Please design the fixed axle for an idler gear inside a robot's iron frame. It must go in from above, after the gear is in place.

Measure down from the frame's machined top face. A 22 mm bore runs through the roof, which is 24 mm thick. Below that is the gear room. At 54 mm a boss face carries the gear's bearing, 17 mm bore and 17.5 mm high, whose inner ring must be held tight on the boss. The boss has an M10 thread, 19 mm deep, on the same axis.

The gear pushes sideways on the bearing with 1,100 N steadily and 3,000 N at peak, either way. The room holds splashing oil under slight pressure, and none may escape through the roof. A motor flange later covers part of the bore, so nothing may stand above the top face. We build 1,000 robots a year with one axle each.

One turned piece can locate, clamp and seal. Its M10 end screws into the boss, and a shoulder at the top of the bearing presses the inner ring down. The journal is 16.99 mm, so it slides through the ring, and the 21.97 mm head fits the roof bore with 0.03 mm of play.

The roof thus supports the upper end. At peak it takes about 3,000 × 8.75 / 30 = 875 N, and the 17 mm journal sees some 39 MPa. The smallest section is the 7.7 mm relief behind the thread, so I use heat-treated 42CrMo4, which also stands firm tightening. The thread is 13.5 mm long and ends 3 mm short of the hole's thread depth.

A groove with an 18.8 mm floor takes an O-ring of 2 mm cord. The gap there is 1.6 mm, a squeeze of a fifth. The top has an 8 mm hexagon socket and ends 0.5 mm below the frame's face. Both seats are ground.

The model, in build123d:

```python
"""Idler axle, drawn about its own axis but at its height in the robot: z points up, and the frame's machined top face lies at z = 305."""

import math
from typing import NamedTuple
from build123d import *

ACROSS = {"X": ((0, 1, 0), (0, 0, 1), (1, 0, 0)), "Y": ((1, 0, 0), (0, 0, 1), (0, 1, 0)), "Z": ((1, 0, 0), (0, 1, 0), (0, 0, 1))}


def place(way, level, at=(0, 0), turn=0):
    """A place whose z points that way, and whose x is turned from the first axis across toward the second."""
    u, v, w = map(Vector, ACROSS[way[1]])
    a, b = polar(1, turn)
    return Plane(u * at[0] + v * at[1] + w * level, u * a + v * b, w if way[0] == "+" else -w).location


def polar(radius, angle, centre=(0, 0)):
    return centre[0] + radius * math.cos(math.radians(angle)), centre[1] + radius * math.sin(math.radians(angle))


def ring(d, count, start=0, centre=(0, 0)):
    return tuple(polar(d / 2, start + 360 * k / count, centre) for k in range(count))


def grooved(floor, d, ends):
    """The corners of a groove in a turned profile."""
    return [(d / 2, ends[0]), (floor / 2, ends[0]), (floor / 2, ends[1]), (d / 2, ends[1])]


class Holes(NamedTuple):
    """Like holes from one face. kind: drill, ream, tap, flat (a counterbore) or seat (a bored fit with a lead-in)."""
    way: str
    level: float
    at: tuple
    d: float
    depth: float
    kind: str = "drill"
    pitch: float = 0
    frame: Location = Location()

    def places(self, lift=0):
        return [self.frame * place(self.way, self.level, p) * Pos(0, 0, lift) for p in self.at]


class Gear(NamedTuple):
    """Teeth from z = 0 to width, then the hub. A paired gear is matched to its mate by the thickness of its teeth."""
    module: float
    teeth: int
    width: float
    bore: float = 0
    hub_d: float = 0
    hub: float = 0
    shift: float = 0
    paired: bool = False

    @property
    def backlash(self):
        return PAIRED_BACKLASH if self.paired else BACKLASH

    @property
    def radius(self):
        return self.module * self.teeth / 2

    @property
    def tip(self):
        return self.radius + self.module * (1 + self.shift)


class Motor(NamedTuple):
    side: float
    length: float
    flange: float
    pilot: float
    pcd: float
    screw: int
    shaft: float
    shaft_length: float
    end_screw: int
    key: float

    @property
    def end_tap(self):
        """The DIN 332-2 thread in the shaft's end."""
        return Holes("+Z", self.shaft_length, CENTRE, self.end_screw, 2 * self.end_screw + 4, "tap")


class Bearing(NamedTuple):
    bore: float
    d: float
    width: float

    @property
    def seat(self):
        return self.d - RING_PRESS

    @property
    def warm_seat(self):
        """In aluminium: it still grips at 70 C. The bearing has C3 clearance."""
        return round(self.seat - 0.00045 * self.d, 2)

    @property
    def sliding_seat(self):
        """H7: the outer ring of a floating bearing slides in it."""
        return self.d + RING_SLIDE

    @property
    def journal(self):
        return self.bore + RING_PRESS


CENTRE = ((0, 0),)
LEAD = 0.5  # lead-in chamfer
RING_PRESS = 0.01  # of bearing rings
RING_SLIDE = 0.01
BACKLASH = 0.04  # off each tooth, as finished
PAIRED_BACKLASH = 0.02
PITCH = {3: 0.5, 4: 0.7, 5: 0.8, 6: 1, 8: 1.25, 10: 1.5, 12: 1.75, 16: 2}
MEDIUM_MOTOR = Motor(130, 265, 14, 110, 145, 8, 24, 55, 8, 45)
BEARING_3203 = Bearing(17, 40, 17.5)
CENTRE_GEAR = Gear(2, 50, 22, 76)
IDLER = Gear(2, 48, 20, BEARING_3203.d)
TURRET_TOP = 305
MOTOR_1_ANGLE = 172
IDLER_AT = polar(CENTRE_GEAR.radius + IDLER.radius, MOTOR_1_ANGLE)
TRAIN_1 = TURRET_TOP - MEDIUM_MOTOR.shaft_length
IDLER_SEAT = TRAIN_1 + 1
AXLE_HOLE, AXLE_TAP = Holes("+Z", TURRET_TOP, (IDLER_AT,), 22, 26, "seat"), Holes("+Z", IDLER_SEAT, (IDLER_AT,), 10, 19, "tap")
IDLER_SHOULDER, IDLER_JOURNAL, AXLE_D, AXLE_TOP = IDLER_SEAT + BEARING_3203.width, BEARING_3203.bore - 0.01, AXLE_HOLE.d - 0.03, TURRET_TOP - LEAD
AXLE_TIP, AXLE_RELIEF, AXLE_GROOVE = IDLER_SEAT - 16, (7.7, AXLE_TAP.d, (IDLER_SEAT - 2.5, IDLER_SEAT + 0.5)), (18.8, AXLE_D, (287, 289.7))
AXLE_SOCKET, AXLE_KEY_FLOOR = Holes("+Z", AXLE_TOP, CENTRE, 8, 10), AXLE_TOP - 8
IDLER_AXLE = [(0, AXLE_TIP), (4, AXLE_TIP), (AXLE_TAP.d / 2, AXLE_TIP + 1), *grooved(*AXLE_RELIEF)[:3], (7.5, IDLER_SEAT + 0.5), (IDLER_JOURNAL / 2, IDLER_SEAT + 1.5), (IDLER_JOURNAL / 2, IDLER_SHOULDER),
              (10.7, IDLER_SHOULDER), (AXLE_D / 2, IDLER_SHOULDER + 1), *grooved(*AXLE_GROOVE), (AXLE_D / 2, AXLE_TOP - LEAD), (10.5, AXLE_TOP), (0, AXLE_TOP)]
CUT = Mode.SUBTRACT


def outline(points):
    """A face inside these corners."""
    corners, ends = [Vector(*p[:2]) for p in points], []
    for k, (p, corner) in enumerate(zip(points, corners)):
        if len(p) < 3 or not p[2]:
            ends.append([corner])
            continue
        a, b = (corners[k - 1] - corner).normalized(), (corners[(k + 1) % len(corners)] - corner).normalized()
        half = math.radians(a.get_angle(b)) / 2
        ends.append([corner + a * p[2] / math.tan(half), corner + (a + b).normalized() * (p[2] / math.sin(half) - p[2]), corner + b * p[2] / math.tan(half)])
    edges = []
    for here, there in zip(ends, ends[1:] + ends[:1]):
        edges += [Edge.make_three_point_arc(*here)] if len(here) == 3 else []
        edges += [Edge.make_line(here[-1], there[0])] if here[-1] != there[0] else []
    return Face(Wire(edges))


def sketch(points, axis, level):
    return place("-Y" if axis == "Y" else "+" + axis, level) * outline(points)


def prism(points, axis, start, end, mode=Mode.ADD):
    return extrude(sketch(points, axis, start), end - start, dir=ACROSS[axis][2], mode=mode)


def turned(profile, axis="Z", at=(0, 0), mode=Mode.ADD):
    where = place("+" + axis, 0, at, 200)
    return revolve(where * (Plane.XZ * outline(profile)), Axis(where.position, ACROSS[axis][2]), mode=mode)


def tap_drill(holes):
    """Diameter and depth of the drill that goes before a tap or a reamer."""
    if holes.kind == "ream":
        return round(holes.d) - (0.1 if holes.d < 5 else 0.2 if holes.d < 13 else 0.5), holes.depth + 1
    pitch = holes.pitch or PITCH[holes.d]
    return round(holes.d - pitch + 0.01, 1), holes.depth + 3 * pitch


def bore(*patterns):
    tools = []
    for holes in patterns:
        r, depth = holes.d / 2, holes.depth
        side = [(r + LEAD, 0), (r, -LEAD), (r, -depth)] if holes.kind == "seat" else [(r, 0), (r, -depth)]
        if holes.kind in ("tap", "ream"):
            d, depth = tap_drill(holes)
            side += [(d / 2, -holes.depth), (d / 2, -depth)]
        point = 0 if holes.kind in ("flat", "seat") else 0.6 * side[-1][0]
        tool = turned([(0, 0), *side, (0, -depth - point)], mode=Mode.PRIVATE)
        tools += [at * tool.solid() for at in holes.places()]
    add(tools, mode=CUT)


def hexagon(flats):
    return list(ring(flats / math.cos(math.pi / 6), 6))


with BuildPart() as axle:
    turned(IDLER_AXLE)
    bore(AXLE_SOCKET)
    prism(hexagon(AXLE_SOCKET.d), "Z", AXLE_KEY_FLOOR, AXLE_TOP, CUT)

result = axle.part
```
